Inside a robot's wrist, a short shaft takes the drive for the tool axis from a belt pulley to a mitre gear. Positions are measured along it from the wrist centre.

- Mitre gear: 10 mm bore with a 3 mm keyway and, a quarter turn from it, an M4 set screw, from 12 to 28; a 0.5 mm shim behind it. It pushes outward, away from the centre.
- Two ball bearings, 10 × 22 × 6, from 28.5 to 34.5 and from 46 to 52. Their outer rings lie on either side of a shoulder in a fixed sleeve.
- A second 0.5 mm shim, then the pulley: 10 mm bore with a 3 mm keyway and a set screw like the gear's, from 52.5 to 72.4. The belt runs at 66.
- A cover lies at 75.

Torque peaks at 1.9 N m and speed at 5,000 rpm. Count on 200 N of belt pull across the shaft. Gear and pulley are fitted by hand, one from each end. Yearly need: 300.

Parts go on from both ends, so the shaft is thickest in the middle. A 13 mm collar between the bearings, from 34.5 to 46, keeps them apart. The gear's thrust goes through the shim into the first bearing, and from its outer ring into the sleeve's shoulder.

The shaft is C45 bright bar: the collar stays at bar size and only the two ends are turned down. The bearing seats are 10.005 mm for a light press. Beyond them it is 9.98 mm, so gear and pulley slide on by hand. Their set screws then hold them in place on the plain shaft.

The belt pulls 17 mm outside the middle of the outer bearing: 200 × 17 / 98 = 35 MPa in bending. Torque adds less than 20 MPa at the key seats, so 10 mm is enough. Each key seat is 3 mm wide, 10 long and 1.8 deep. The key carries 1.9 / 0.005 = 380 N.

It runs from 13 to 72, inside the pulley's end and clear of the cover.

The part in FreeCAD (millimetres):

```python
"""Cross shaft."""

import FreeCAD as App
import Part
from FreeCAD import Vector

UP = Vector(0, 0, 1)
REAR = Vector(1, 0, 0)
PRESS = 0.02
EDGE = 0.5
STUB_D, STUB_KEY, KEY_L, KEY_SEAT = 10, 3, 10, 1.8  # the shafts of the wrist
FORK_SEAT_Y = 46
FORK_FLANGE_T = 6
SMALL_W = 6
SHIM_T = 0.5
BEVEL_BACK = 28


def half(outline):
    """A half section (r, z), ready to be revolved about the z axis."""
    points = [Vector(r, 0, z) for r, z in outline]
    return Part.Face(Part.makePolygon(points + points[:1]))


def key_slot(x, z):
    """A round-ended key seat, its floor centred on (x, 0, z), cut towards the rear."""
    r, h = STUB_KEY / 2, (KEY_L - STUB_KEY) / 2
    a, b = Vector(x, -r, z - h), Vector(x, r, z - h)
    c, d = Vector(x, r, z + h), Vector(x, -r, z + h)
    outline = Part.Wire([
        Part.Arc(a, Vector(x, 0, z - h - r), b).toShape(),
        Part.LineSegment(b, c).toShape(),
        Part.Arc(c, Vector(x, 0, z + h + r), d).toShape(),
        Part.LineSegment(d, a).toShape(),
    ])
    return Part.Face(outline).extrude(REAR * STUB_KEY)


SLEEVE_Y0, SLEEVE_Y1 = BEVEL_BACK + SHIM_T, FORK_SEAT_Y + FORK_FLANGE_T
SHOULDER_Y0, SHOULDER_Y1, CROSS_Y0, CROSS_Y1 = SLEEVE_Y0 + SMALL_W, SLEEVE_Y1 - SMALL_W, 13, 72
STUB_R = (STUB_D + PRESS / 4) / 2
END_R = STUB_D / 2 - 0.01
SHOULDER_R = STUB_D / 2 + 1.5
CROSS_SHAFT = [
    (0, CROSS_Y0),
    (END_R - EDGE, CROSS_Y0),
    (END_R, CROSS_Y0 + EDGE),
    (END_R, SLEEVE_Y0 - 0.5),
    (STUB_R, SLEEVE_Y0),
    (STUB_R, SHOULDER_Y0),
    (SHOULDER_R - EDGE, SHOULDER_Y0),
    (SHOULDER_R, SHOULDER_Y0 + EDGE),
    (SHOULDER_R, SHOULDER_Y1 - EDGE),
    (SHOULDER_R - EDGE, SHOULDER_Y1),
    (STUB_R, SHOULDER_Y1),
    (STUB_R, SLEEVE_Y1),
    (END_R, SLEEVE_Y1 + 0.5),
    (END_R, CROSS_Y1 - EDGE),
    (END_R - EDGE, CROSS_Y1),
    (0, CROSS_Y1),
]

shaft = half(CROSS_SHAFT).revolve(Vector(0, 0, 0), UP, 360)
for y in (CROSS_Y0 + 8, CROSS_Y1 - 10):
    shaft = shaft.cut(key_slot(STUB_D / 2 - KEY_SEAT, y))

result = shaft
Part.show(result)
```
